Each of the four units in a motor starter, three contactors and a timer, needs a small label on its front to identify it. One size should serve all four, so 80,000 a year.

On a contactor the label goes on a flat nylon cover. The free area there is 24 x 11 mm, between the position window, the terminal screw holes and the edge. On the timer it goes on a flat nylon front 22.4 mm wide, where 17 mm of height is free between the dial and a groove.

It must be readable with the cabinet open, stay on at −5 to 40 °C, and not cover any screw hole or window. Nothing rubs on it.

One label, 17.5 x 7 mm, fits both places. The timer's width limits its length and leaves 22.4 − 17.5 = 4.9 mm in all. The contactor's free height limits the other side and leaves 11 − 7 = 4 mm. That is enough to place it by hand without covering a hole.

It is self-adhesive polyester film, 0.2 mm thick, printed and cut on a steel-rule die. The film keeps its size over the cabinet's temperatures, and adhesive needs no recess or pins in the covers. The corners have a radius of 0.5 mm, because sharp ones lift first.

The model, in CadQuery:

```python
"""Label."""

import cadquery as cq

LABEL_T = 0.2

w = 17.5
h = 7

result = (
    cq.Workplane("XY")
    .rect(w, h)
    .extrude(LABEL_T)
    .edges("|Z")
    .fillet(0.5)
)
```
